Each of six thrusters on an underwater vehicle ends in a propeller that something must hold on its shaft and fair off behind. That something is your part: 120 a year.

Datum is the rear face of the propeller's hub, which is plastic and 12 mm across. The shaft is stainless and sticks out 6 mm beyond it, threaded M4 to its end. A cross pin takes the torque; your part takes the pull, 30 N when the thruster pushes astern, and keeps the hub seated.

The assembly turns at up to 4,800 rpm in open sea water, out of reach of any anode. Crews change propellers on deck, with wet hands and small tools, and the thread gets locking fluid each time. Keep the outside round and smooth, without flats or a screw head in the flow.

Nut and tail fairing can be one turned piece. Stainless 316 matches the shaft, so the two don't corrode each other where no anode helps; it is passivated and painted.

The base is 12 mm across, flush with the hub. After a 2.5 mm land the sides curve in on a 16 mm arc to a tip 1.2 mm wide, 12 mm from the hub. The blunt tip keeps the end from being a spike.

The M4 thread is 6.5 mm deep for the shaft's 6 mm, so the part seats on the hub before the shaft reaches the thread's end. Six millimetres is one and a half diameters, far more than 30 N needs.

With no flats allowed, a 2 mm cross hole takes a tommy bar. It lies 8.2 mm behind the hub, beyond the shaft's end. It is drilled last, after tapping and turning. A 2 mm end mill starts it, because the curved side lies 32° off square there and a drill would skid.

The part in OpenSCAD (millimetres):

```openscad
// Spinner. The hub's rear face lies at z = 11, and the tip points down, to z = -1.

$fn = 96;

HUB_D = 12;
HUB_FROM = 11;
SPINNER_L = 12;
SPINNER_THREAD = 6.5;
SPINNER_TIP_R = 0.6;
SPINNER_ARC_R = 16;
SPINNER_LAND = 2.5;
TOMMY_D = 2;  // for a tommy bar in the spinner
TOMMY_Z = 2.8;
SHAFT_D = 4;
PITCH = 0.7;
ARC_STEPS = 48;
eps = 0.01;

function drilled_depth(depth) = depth + 2 * PITCH;

// Points of the shorter arc from a to b, counterclockwise round its centre.
function arc_points(a, b, r) =
    let (
        chord = b - a,
        l = norm(chord),
        c = (a + b) / 2 + sqrt(r * r - l * l / 4) * [-chord.y, chord.x] / l,
        from = atan2(a.y - c.y, a.x - c.x),
        sweep = 2 * asin(l / 2 / r)
    )
    [for (i = [0:ARC_STEPS])
        let (t = from + sweep * i / ARC_STEPS)
        c + r * [cos(t), sin(t)]];

// A blind hole down from z = 0, with its drill point.
module drilled(d, depth) {
    rotate_extrude()
        polygon([
            [0, -depth - 0.3 * d],
            [d / 2, -depth],
            [d / 2, eps],
            [0, eps]
        ]);
}

module tapped(d, depth) {
    translate([0, 0, -depth])
        cylinder(d = d, h = depth + eps);
    drilled(d - PITCH, drilled_depth(depth));
}

module body() {
    tip = [SPINNER_TIP_R, HUB_FROM - SPINNER_L];
    shoulder = [HUB_D / 2, HUB_FROM - SPINNER_LAND];
    rotate_extrude()
        polygon(concat(
            [[0, HUB_FROM - SPINNER_L]],
            arc_points(tip, shoulder, SPINNER_ARC_R),
            [[HUB_D / 2, HUB_FROM], [0, HUB_FROM]]
        ));
}

module spinner() {
    difference() {
        body();
        translate([0, 0, HUB_FROM])
            tapped(SHAFT_D, SPINNER_THREAD);
        translate([0, 0, TOMMY_Z])
            rotate([0, 90, 0])
                cylinder(d = TOMMY_D, h = HUB_D, center = true);
    }
}

spinner();
```
